A 10 mm spline shaft slides and turns inside this rotor shaft, which drives a robot's roll gear at up to 8,500 rpm and 0.21 N m peak. Positions are in mm from the front bearing's front face, plus toward the gear:

- bearings 15 x 24 x 5 at 0 to -5 and -35.5 to -40.5
- a non-rubbing seal ring, bore 15.2, at +1 to +4
- the gear's cam, bore 14, at +8 to +18
- a lip seal for a 13 mm shaft, rubbing at +23.0 to +23.8; its free lip is 12.1 across and faces the shaft, which enters blind
- a ring magnet, bore 16.5, at -10.5 to -30.5
- a resolver rotor, bore 13.5, at -42.5 to -48.5

Cam, magnet and resolver have flats 0.5 mm deep, in line, and are bonded on. We need 300 a year.

The inner shaft needs room and the bearings limit the outside, so this is a thin tube. I turn it from C45 and drill it 11 mm, which leaves 0.5 mm around the spline shaft. The lip seal's track is hardened, and the running surfaces ground.

An 18 mm collar stops the magnet. From there the steps fall to 15 mm journals, a 14 mm nose and a 13.5 mm tail. The thinnest wall that holds a bonded part is 0.75 mm, under the resolver's flat. Three flats in line fix the motor's angles.

Ahead of the nose runs a 12.9 mm track for the lip seal. A square end would fold the lip back, and nobody could see it. So the tip starts at 11.6 mm, smaller than the free lip, and opens it with a 20° taper 1.8 mm long. The taper ends 0.9 mm beyond the band where the lip runs. The wall at the very tip is only 0.3 mm, so it must be handled with care.

CAD program (build123d, mm):

```python
"""Hollow shaft."""

import math
from build123d import *

PITCH = {2: 0.4, 2.5: 0.45, 3: 0.5, 4: 0.7, 5: 0.8, 6: 1}
TAP_DRILL = {2: 1.6, 2.5: 2.05, 3: 2.5, 4: 3.3, 5: 4.2, 6: 5}
LEAD_IN = 0.3
FLANGE_T = 4
LONG_FRAME = 33
SPIGOT_H = 1.5
COIL_H = 3
COIL_GAP = 2
FRAME_NECK_L = SPIGOT_H + COIL_GAP + COIL_H
MAGNET_D = 19.2
RESOLVER_H = 6
TAIL_SHORT = 0.3
RESOLVER_Z = SPIGOT_H - 7  # under the rear bearing, its wave washer and a lip
BEARING_W, MOTOR_BORE, FLAT = 5, 11, 0.5
SOLID = dict(journal=8, seat=16, seal=15, abutment=13, shoulder=10, core=14, tail=6, nose=6, play=0.01, lip=13)  # bearings 688
HOLLOW = dict(journal=15, seat=24, seal=21, abutment=20, shoulder=16.5, core=16.5, tail=13.5, nose=14, play=0.04, lip=21)  # bearings 6802
JOURNAL_FIT = 0.006
NOSE_FROM, NOSE_TO, END_TAP, MAGNET_STOP_D = 8, 17.7, 7, 18
TRACK_D, TRACK_TO = 12.9, 26.5  # the hollow shaft runs on through the gear's cup into a 13 mm lip seal
TRACK_TIP_D, TRACK_TAPER = 11.6, 20  # its tip is smaller than the seal's free lip, which a taper of so many degrees opens


def face_at(z, down=False):
    """The plane of a face that looks up or down, with x and y as in the piece."""
    return lambda spots: [Plane((x, y, z), z_dir=(0, 0, -1 if down else 1)) for x, y in spots]


def turned(profile, mode=Mode.ADD):
    """Revolves (radius, z) corners about Z."""
    with BuildSketch(Plane.XZ) as section:
        Polygon(*profile, align=None)
    revolve(section.sketch, Axis.Z, mode=mode)


def slab(x0, x1, y0, y1, z0, z1, mode=Mode.ADD):
    with Locations(((x0 + x1) / 2, (y0 + y1) / 2, (z0 + z1) / 2)):
        Box(abs(x1 - x0), abs(y1 - y0), abs(z1 - z0), mode=mode)


def holes(planes, d, depth, lead=0.0):
    """Holes that go into the planes, with a lead-in chamfer."""
    with Locations(*planes):
        Cylinder(d / 2, depth, align=(Align.CENTER, Align.CENTER, Align.MAX), mode=Mode.SUBTRACT)
        if lead:
            Cone(d / 2, d / 2 + lead, lead, align=(Align.CENTER, Align.CENTER, Align.MAX), mode=Mode.SUBTRACT)


def core_depth(size, depth):
    """How deep the tap drill goes under a blind thread."""
    return depth + 3 * PITCH[size]


def tapped(planes, size, depth):
    holes(planes, size, depth)
    holes(planes, TAP_DRILL[size], core_depth(size, depth))


AXIS = [(0, 0)]


def shaft_steps(kind, frame):
    """Diameter, upper and lower end of each step of a motor shaft, from its nose down."""
    bell, tail, journal = -FLANGE_T - frame + SPIGOT_H, -FLANGE_T - frame + RESOLVER_Z, kind["journal"] + JOURNAL_FIT
    steps = dict(track=(TRACK_D, NOSE_TO)) if kind is HOLLOW else {}
    steps.update(nose=(kind["nose"] - kind["play"], NOSE_FROM), front=(journal, -BEARING_W), neck=(kind["shoulder"], -BEARING_W - COIL_H), collar=(MAGNET_STOP_D, -FLANGE_T - FRAME_NECK_L),
                 core=(kind["core"], bell + COIL_H), shoulder=(kind["shoulder"], bell), rear=(journal, tail), tail=(kind["tail"], tail - RESOLVER_H + TAIL_SHORT))
    tops = [TRACK_TO if kind is HOLLOW else NOSE_TO, *(low for _, low in steps.values())]
    return {name: (d, top, low) for (name, (d, low)), top in zip(steps.items(), tops)}


GROUND_STEPS = ("track", "nose", "front", "rear")


def shaft_profile(kind, frame, stock=0.0):
    """(radius, z) of a motor shaft's outside from nose to tail, chamfered wherever something is pushed on; stock stays on the ground steps."""
    points = []
    for name, (d, top, low) in shaft_steps(kind, frame).items():
        r, more = d / 2, stock * (name in GROUND_STEPS)
        if name == "track":
            points += [(TRACK_TIP_D / 2, top), (r + more, top - (r + more - TRACK_TIP_D / 2) / math.tan(math.radians(TRACK_TAPER)))]
        else:
            points += [(r - LEAD_IN, top), (r + more, top - LEAD_IN - more)] if name in ("nose", "front") else [(r + more, top)]
        points += [(r + more, low + LEAD_IN + more), (r - LEAD_IN, low)] if name in ("shoulder", "rear", "tail") else [(r + more, low)]
    return [p for k, p in enumerate(points) if k == 0 or p != points[k - 1]]


def shaft_flats(kind, frame):
    """Three flats in line clock cam, magnet and resolver alike in every motor: distance from the axis, upper and lower end."""
    steps = shaft_steps(kind, frame)
    return [(steps[first][0] / 2 - FLAT, steps[first][1], steps[last][2]) for first, last in (("nose", "nose"), ("core", "shoulder"), ("tail", "tail"))]


frame = LONG_FRAME
kind = HOLLOW

outside, bore = shaft_profile(kind, frame), MOTOR_BORE / 2 if kind is HOLLOW else 0
with BuildPart() as shaft:
    turned([(bore, outside[0][1]), *outside, (bore, outside[-1][1])])
    for x, top, low in shaft_flats(kind, frame):
        slab(x, MAGNET_D, -MAGNET_D, MAGNET_D, low, top, Mode.SUBTRACT)
    if kind is SOLID:
        tapped(face_at(NOSE_TO)(AXIS) + face_at(outside[-1][1], down=True)(AXIS), 3, END_TAP)

result = shaft.part
```
